Design the wheel that presses on the back of a pool robot's drive track. Take the track's inner edge as zero and count outward; the track is 25.4 wide. The wheel turns on a fixed plastic journal, Ø20 at 32 and widening inward by 0.6° a side, between a shoulder at -1.4 and a plate at 32. The track must run on a Ø58.5 surface, which bends it by 82°; at its peak pull of 224 N that puts 294 N on the wheel, at about 76 rpm. It mustn't wander outward. A Ø8 screw head stands 29.7 from the wheel's axis and reaches out to -1.4, under the rim. Water and grit get everywhere. The yearly need is 8,000.

294 N on a journal 20 across and 32.6 long is only 0.45 MPa, so plain acetal running wet is enough and no bearing has to be bought. The bore follows the journal's taper with 0.2 of clearance all round.

The hub runs from -1 to 31.6, which leaves 0.4 at each end. The rim starts at 0, a millimetre further out than the hub, because the screw head lies beneath it: with the wheel pushed fully inward, 1 mm still remains. A flange 2.5 high at 26 stops the track from wandering outward.

For moulding, the wheel is a rim about 3 mm thick, a 2.5 mm web at the flange and six thin ribs, open toward the inside. The parting line lies at the flange, away from the running surface.

The part in CadQuery (millimetres):

```python
"""Tension wheel. Z runs outward along its axis, and the track's inner edge, the brief's zero, lies at Z = 210."""

from math import radians, tan
import cadquery as cq

draft = 0.6
slope = tan(radians(draft))
hub_wall = 2.5
track_from, track_width = 210, 25.4
wheel_d = 58.5
eccentric_d = 20
track_middle = track_from + track_width / 2
frame_from = 242


def turn(profile):
    """Revolves a profile of (radius, z) about Z."""
    return cq.Workplane("XZ").polyline(profile).close().revolve(360, (0, 0, 0), (0, 1, 0))


def peg(d, z0, z1):
    """A drafted boss or cored hole that is d across at z1 and wider at z0."""
    return turn([(0, z0), (d / 2 + slope * abs(z1 - z0), z0), (d / 2, z1), (0, z1)])


def rib(r0, r1, z0, z1, t):
    """A drafted rib along X from r0 to r1, rooted at z0, t thick at its free edge z1."""
    root = t / 2 + slope * abs(z1 - z0)
    return (
        cq.Workplane("YZ", origin=(r0, 0, 0))
        .polyline([(-root, z0), (root, z0), (t / 2, z1), (-t / 2, z1)])
        .close()
        .extrude(r1 - r0)
    )


wheel_from, wheel_web, wheel_to = track_from - 1, track_from + track_width + 0.6, frame_from - 0.4
wheel_rim_from = track_from  # the rim is shorter than the hub, so that it passes over the head of the drive unit's screw

r, bore_r, tip, rim, web = wheel_d / 2, eccentric_d / 2 + 0.2, wheel_from, wheel_rim_from, wheel_web
flange_r, flange_fillet = r + 2.5, 0.8

wheel = (
    cq.Workplane("XZ")
    .moveTo(0, rim)
    .lineTo(r - 1, rim)
    .lineTo(r + slope * (rim + 1 - track_middle), rim + 1)
    .lineTo(r + slope * (web - track_middle), web)
    .lineTo(flange_r - flange_fillet, web)
    .tangentArcPoint((flange_r, web + flange_fillet), relative=False)
    .lineTo(flange_r, web + hub_wall - flange_fillet)
    .tangentArcPoint((flange_r - flange_fillet, web + hub_wall), relative=False)
    .lineTo(0, web + hub_wall)
    .close()
    .revolve(360, (0, 0, 0), (0, 1, 0))
    .cut(peg(wheel_d - 2 * hub_wall - 1, tip, web))
    .union(peg(2 * (bore_r + hub_wall), web, tip))
    .union(peg(2 * (bore_r + hub_wall), web, wheel_to))
)

spoke = rib(bore_r + 1, r - 1.5, web, track_from + 3, 1.2)
for k in range(6):
    wheel = wheel.union(spoke.rotate((0, 0, 0), (0, 0, 1), 60 * k))

wheel = wheel.cut(
    turn([(0, tip), (bore_r + 1, tip), (bore_r + slope * (frame_from - tip - 0.7), tip + 0.7), (bore_r, wheel_to), (0, wheel_to)])
)

result = wheel
```
